All supply to a glazing robot, except glaze and atomising air, which come from the booth's roof, enters through one box on the side of its base. It gets hosed down daily, and its leads are tugged now and then. Origin: the middle of the box's back, with x along the base, y up and z outward.

It hangs on the edge of a 19 mm steel deck, by three M6 at y −28.5, x −90, 0 and 90. Cables go on into the base through a 40 mm hole at (60, −66), and air through an 18 mm hole at (23, −66).

From below come a signal socket (M32), a power socket (M40) and an air fitting (M20). A conduit gland (M36) leaves towards −x and a sensor's gland (M20) towards +x. Collars are up to 50 mm across and need flat seats.

Inside is a 120 × 110 mm circuit board on four M3, 110 × 100 mm apart, and an M5 earth point. It must open from the front. Forty are needed yearly.

Five threaded fittings in the walls ask for thick metal, which folded sheet lacks. So the box is sand cast in A356, with its rim and the fittings' seats milled.

It is 240 × 196 mm and 82 mm deep, with a 6 mm back and 7 mm sides. Spot faces, all five sunk 1.5 mm, give the collars a flat seat on drafted walls. At 0.6 mm they would be too shallow for that. Over half of the power socket's 50 mm collar the draft takes up 0.65 mm, which is all that the cutter would take off there. The M32 and M36 fittings would have only about 0.1 mm in hand, the sensor's gland 0.3 mm and the air fitting 0.5 mm. A sand casting can vary by more, so a gap could stay under a collar and let water in. At 1.5 mm each seat has at least 0.9 mm in hand. That leaves 5.2 to 5.4 mm of wall on the fittings' axes, or about 3.5 turns of a 1.5 mm thread.

The sides open towards the front by 1.5°, so pattern and core both draw that way and the open rim is the widest part.

Signal, power and air sit side by side in the bottom wall, where water drips off the leads. Posts in the four corners take the lid's M5 screws.

Bosses 10 mm high hold the board clear of the back, and another takes the earth screw. The cable holes lie below the board.

The part in CadQuery (millimetres):

```python
"""Connector box."""

import math
import cadquery as cq

DRAFT = 1.5
PLATE_19 = 19.05
PITCH = {3: 0.5, 5: 0.8}


def grid(across, along, x=0, y=0):
    return [(x + i * across / 2, y + j * along / 2) for i in (-1, 1) for j in (-1, 1)]


def drilled(plane, level, points, d, depth):
    """Round cutters that reach depth into the metal from a face at this level of the plane."""
    return cq.Workplane(plane).workplane(offset=level + 1).pushPoints(points).circle(d / 2).extrude(-(depth + 1))


def tapped(level, points, d, depth):
    """A blind thread runs out in its core hole."""
    core = round(d - PITCH[d] + 0.01, 1)
    return drilled("XY", level, points, d, depth).union(drilled("XY", level, points, core, depth + 2 * PITCH[d]))


def block(width, length, r, height):
    """A rounded rectangle raised from z = 0, drawn in by the draft."""
    plan = cq.Sketch().rect(width, length).vertices().fillet(r)
    return cq.Workplane("XY").placeSketch(plan).extrude(height, taper=DRAFT)


def post(points, d, z0, z1):
    """Drafted round bosses that stand on z0 and are d across at z1."""
    spread = (z1 - z0) * math.tan(math.radians(2))
    return cq.Workplane("XY").workplane(offset=z0).pushPoints(points).circle(d / 2 + spread).extrude(z1 - z0, taper=2)


DECK_LOW = 700
JUNCTION_SCREWS, JUNCTION_WAY, GROMMET_D = [(x, DECK_LOW + PLATE_19 / 2 - 738) for x in (-90, 0, 90)], (60, -66), 40
AIR_WAY, AIR_WAY_D = (23, -66), 18
JUNCTION_WIDE, JUNCTION_LONG, JUNCTION_R = 240, 196, 14
JUNCTION_DEEP, JUNCTION_WALL = 82, 6
LID_SCREWS = grid(218, 174)
BOARD_SIZE = (120, 110)
BOARD_AT = (-10, 26)
STANDOFF = 10
JUNCTION_BOSSES = grid(BOARD_SIZE[0] - 10, BOARD_SIZE[1] - 10, *BOARD_AT)
EARTH_AT = (85, 20)
FITTING_SINK = 1.5  # seats of all five collars; over half of the widest, the draft takes up 0.65 of it
# plane, level, place on the plane, seat and thread diameters
FITTINGS = [
    ("XZ", 96.9, (-70, 42), 46, 32),  # signal socket
    ("XZ", 96.9, (-10, 42), 52, 40),  # power socket, of another size, so that neither takes the other's plug
    ("XZ", 96.9, (50, 52), 30, 20),  # air inlet
    ("ZY", 118.9, (44, -10), 46, 36),  # junction outlet
    ("YZ", 118.9, (-28, 44), 30, 20),  # sensor inlet
]

# skin, open side up, with its far edge rounded
box = (
    block(JUNCTION_WIDE, JUNCTION_LONG, JUNCTION_R, JUNCTION_DEEP)
    .rotate((0, 0, 0), (1, 0, 0), 180)
    .translate((0, 0, JUNCTION_DEEP))
    .faces("<Z")
    .edges()
    .fillet(4)
)

# cavity, which leaves a pillar under each lid screw
inset = JUNCTION_WALL + 1
cavity = (
    block(JUNCTION_WIDE - 2 * inset, JUNCTION_LONG - 2 * inset, JUNCTION_R - inset, JUNCTION_DEEP - JUNCTION_WALL)
    .rotate((0, 0, 0), (1, 0, 0), 180)
    .translate((0, 0, JUNCTION_DEEP))
)
pillar = block(44, 44, 10, JUNCTION_DEEP - JUNCTION_WALL)
for x, y in LID_SCREWS:
    cx, cy = x + math.copysign(12, x), y + math.copysign(12, y)
    cavity = cavity.cut(pillar.translate((cx, cy, JUNCTION_WALL)))
box = box.cut(cavity)

# standoffs
boss_top = JUNCTION_WALL + STANDOFF
box = box.union(post(JUNCTION_BOSSES, 9, JUNCTION_WALL, boss_top))
box = box.union(post([EARTH_AT], 12, JUNCTION_WALL, boss_top))

# holes through the floor
box = box.cut(drilled("XY", JUNCTION_WALL, JUNCTION_SCREWS, 6.6, JUNCTION_WALL + 1))
box = box.cut(drilled("XY", JUNCTION_WALL, [JUNCTION_WAY], GROMMET_D, JUNCTION_WALL + 1))
box = box.cut(drilled("XY", JUNCTION_WALL, [AIR_WAY], AIR_WAY_D, JUNCTION_WALL + 1))

# blind threads
box = box.cut(tapped(JUNCTION_DEEP, LID_SCREWS, 5, 12))
box = box.cut(tapped(boss_top, JUNCTION_BOSSES, 3, 8))
box = box.cut(tapped(boss_top, [EARTH_AT], 5, 9))

# seats and threads of the fittings in the side walls
for plane, level, place, seat_d, thread_d in FITTINGS:
    box = box.cut(drilled(plane, level, [place], seat_d, FITTING_SINK))
    box = box.cut(drilled(plane, level - FITTING_SINK, [place], thread_d, 7 + 1))

result = box
```
